Iris leaves of spring steel, 0.08 mm thick, each need a pin at either end, fixed in a 0.95 mm hole and standing out on one side. The pin turns in a 1.5 mm hole in a floor 1.5 mm thick, or slides in a slot 1.5 mm wide in a floor 1.3 mm thick, carrying only the light drag of the leaves, dry. On the leaf's other side the neighbouring leaves slide across the fixing, and up to eight of them share a room 1 mm high; 24,000 are needed a year.

Riveting suits a sheet this thin, which has no depth for a thread. The pin is turned with a shoulder and a 0.9 mm spigot, blackened, then set: the spigot swells to fill the 0.95 mm hole and spreads over the back of the leaf. It is made of lead-free C260 brass, because a leaded grade is liable to split as it spreads.

The body is 1.4 mm across, for 0.1 mm of play in hole or slot. It stands 1.42 mm out of the leaf, enough to use nearly the full depth of either floor, and its tip is chamfered to find the hole.

The set head is 1.6 mm across but only 0.08 mm high, and bevelled almost down to the leaf. The next leaf rides over it instead of catching on an edge.

CAD program (CadQuery, mm):

```python
"""Blade pin. As set: the blade lies at z = 0, between the pin's shoulder and the riveted end of its spigot."""

import cadquery as cq

EDGE = 0.15  # broken edges
BLADE_T = 0.08
PIN_HOLE, PIN_PLAY, PIN_L = 1.5, 0.1, 1.5
PIN_D = PIN_HOLE - PIN_PLAY
BLADE_HOLE, SPIGOT_D = 0.95, 0.9  # the pin's spigot swells to fill the hole
RIVET_D, RIVET_H, RIVET_RIM = 1.6, 0.08, 0.02  # the spigot's end as set: low and bevelled, for the next blade to pass

result = (
    cq.Workplane("XZ")
    .moveTo(0, -RIVET_H)
    .lineTo(SPIGOT_D / 2, -RIVET_H)
    .lineTo(RIVET_D / 2, -RIVET_RIM)
    .lineTo(RIVET_D / 2, 0)
    .lineTo(BLADE_HOLE / 2, 0)
    .lineTo(BLADE_HOLE / 2, BLADE_T)
    .lineTo(PIN_D / 2, BLADE_T)
    .lineTo(PIN_D / 2, PIN_L - EDGE)
    .lineTo(PIN_D / 2 - EDGE, PIN_L)
    .lineTo(0, PIN_L)
    .close()
    .revolve(360, (0, 0, 0), (0, 1, 0))
)
```
